- Locks a ratchet gear in one direction and rides over its teeth in the other.
- Datum: the pawl's pivot axis, with x toward the gear and y outward. The gear's axis is at (30, −6).
- Gear: 24 teeth, tip radius 15.5 mm, right-angled gaps down to 13.5 mm, 12.7 mm wide.
- The pivot is a 5 mm round socket, open toward the gear. It runs on as a full hole 4 mm beyond the ratchet's pocket, which is 13 mm high.
- The pocket's wall has a 16.5 mm radius about (15, −6).
- A 4 mm coil spring pushes inward about 13 mm from the pivot. A cam lifts the pawl by 15 degrees, touching its gear side about 4 mm from the pivot.
- Load: 18.7 kN end to end, at 210 N·m on the gear.
- Greased.
- Quantity: 20,000 a year.

This pawl is a short strut, so I keep the push close to its own middle. It is 18.65 mm long from pivot to tip and 3.9 mm thick. At the shallow cup for the spring the section is 45.6 mm², which gives 410 MPa in plain compression; the nose, 2.9 mm thick, sees about 500 MPa.

The tip is a flat face that lies on the tooth's flank, with a 0.4 mm corner radius that clears the root. About 2.2 × 12.7 mm bears, at roughly 670 MPa. That calls for hardened steel: 42CrMo4 at 50 HRC, blackened.

The 4.85 mm heel turns in the socket and carries the thrust over the full 12.7 mm height. It runs on into the hole beyond the pocket, which keeps the pawl upright. The back of the nose is cut away toward the pocket's wall. Metal injection moulding makes heel, bar and cup in one shot, which pays at this volume.

CAD program (OpenSCAD, mm):

```openscad
/*
Loosening pawl. The heel lies on the z axis and the tip points toward -x, so x runs opposite to the brief's; y is outward.
The pocket spans z = -7 to 6, and the hole beyond it runs on to z = 10.
*/

$fn = 96;

HEAD_T = 20;
PIN_HOLE = 5;
FLOOR_Z = 6;
COVER_T = 3;
FACE_Z = HEAD_T / 2;
LEDGE_Z = COVER_T - FACE_Z;
MID_Z = (FLOOR_Z + LEDGE_Z) / 2;
END_PLAY = 0.15;
JOURNAL_D = PIN_HOLE - 0.15;  // the heel, as moulded
PAWL_L = 18.65;
PAWL_BACK = 1.5;
PAWL_NOSE = [2.8, 0.5];
PAWL_TIP_R = 0.4;
PAWL_SPRING_AT = 13;
PAWL_CUP_D = 4.2;
PAWL_CUP_DEPTH = 1;
side = 1;

heel = JOURNAL_D / 2;
journal_chamfer = 0.3;
eps = 0.01;

module bar_profile() {
    hull() {
        offset(r = PAWL_TIP_R) offset(delta = -PAWL_TIP_R)
            polygon([
                [0, -heel],
                [0, PAWL_BACK],
                [PAWL_NOSE[0] - PAWL_L, PAWL_BACK],
                [-PAWL_L, PAWL_NOSE[1]],
                [-PAWL_L, -heel],
            ]);
        // the heel end keeps its square corners
        translate([-heel, -heel])
            square([heel, heel + PAWL_BACK]);
    }
}

module bar() {
    translate([0, 0, LEDGE_Z + END_PLAY])
        linear_extrude(height = FLOOR_Z - LEDGE_Z - 2 * END_PLAY)
            bar_profile();
}

module journal() {
    straight = FACE_Z - LEDGE_Z - END_PLAY - journal_chamfer;
    translate([0, 0, LEDGE_Z + END_PLAY]) {
        cylinder(r = heel, h = straight);
        translate([0, 0, straight])
            cylinder(r1 = heel, r2 = heel - journal_chamfer, h = journal_chamfer);
    }
}

module cup() {
    translate([-PAWL_SPRING_AT, PAWL_BACK - PAWL_CUP_DEPTH, MID_Z])
        rotate([-90, 0, 0])
            cylinder(d = PAWL_CUP_D, h = PAWL_CUP_DEPTH + eps);
}

module pawl() {
    difference() {
        union() {
            bar();
            journal();
        }
        cup();
    }
}

if (side < 0)
    mirror([0, 1, 0]) pawl();
else
    pawl();
```
